The faucet's outlet ends in a removable holder for the insert that breaks the water into soft jets. Households take it off to remove limescale, so a simple tool must be able to undo it from below, without marking its sides.

Heights are upward from the outlet fitting's lower face. The fitting has a plain mouth 24.3 mm across up to 1 mm, then a female M24 × 1 thread to 5 mm, a relief, and a flat sealing shoulder at 6.5 mm. A rubber washer lies against that shoulder, 22.5 mm outside, 15.5 mm inside and 1.5 mm thick; squeeze it 10 to 30%.

The insert is 19.6 mm across and 12.6 mm long, and its jets stay within the middle 16.5 mm. The washer must hold it down in your part. Water reaches 80 °C. 20,000 a year.

The part is a threaded cup with an open bottom, turned from CW617N bar, with one slot milled across its mouth.

The threaded end reaches 5.3 mm up. The washer's free face would be at 5.0 mm, so it is squeezed 0.3 mm, or 20%. The 23.8 mm body is smaller than the fitting's 24.3 mm mouth, so metal cannot stop the sleeve before the washer seals.

Below the fitting's face the body is 8.3 mm long. A 19.8 mm bore takes the insert with 0.1 mm a side. A lip 1 mm thick with an 18 mm opening holds it and clears the jets. The insert's top then comes level with the sleeve's end, so the washer presses on both.

The thread's relief leaves 1.4 mm of wall. A slot 3.2 mm wide and 1.2 mm deep takes a flat bar, and the lower edge is rounded 0.5 mm.

The model, in CadQuery:

```python
"""Aerator sleeve."""

import cadquery as cq

M24 = (24, 1)
RELIEF = 1.5
LEAD_IN = 0.6
GASKET_SQUEEZE = 0.3
SLEEVE_D = 23.8
SLEEVE_L = 8.3
SLEEVE_EDGE = 0.5
SLEEVE_MOUTH = 18
FERRULE_ROOM = 6.5
SLEEVE_BORE = 19.8
SLEEVE_LIP = 1
AERATOR_WASHER_T = 1.5
KEY_SLOT_W, KEY_SLOT_DEPTH = 3.175, 1.2  # in the sleeve's mouth, to unscrew it for descaling
SLEEVE_IN = FERRULE_ROOM - AERATOR_WASHER_T + GASKET_SQUEEZE


def root(size):
    """Diameter of the run-out groove behind an outside thread."""
    return round(size[0] - 1.4 * size[1], 1)


def stud(size, length, relief=RELIEF):
    """An outside thread with its run-out groove and lead-in."""
    return (
        cq.Workplane("XY")
        .circle(root(size) / 2)
        .extrude(relief)
        .faces(">Z")
        .workplane()
        .circle(size[0] / 2)
        .extrude(length - relief)
        .faces(">Z")
        .edges()
        .chamfer(round(LEAD_IN * size[1], 1))
    )


key_slot = cq.Workplane("XY", origin=(0, 0, -SLEEVE_L)).box(
    2 * SLEEVE_D, KEY_SLOT_W, KEY_SLOT_DEPTH, centered=(True, True, False)
)

sleeve = (
    cq.Workplane("XY")
    .circle(SLEEVE_D / 2)
    .extrude(-SLEEVE_L)
    .faces("<Z")
    .edges()
    .fillet(SLEEVE_EDGE)
    .union(stud(M24, SLEEVE_IN))
    .faces(">Z")
    .workplane()
    .cboreHole(SLEEVE_MOUTH, SLEEVE_BORE, SLEEVE_IN + SLEEVE_L - SLEEVE_LIP)
    .cut(key_slot)
)

result = sleeve
```
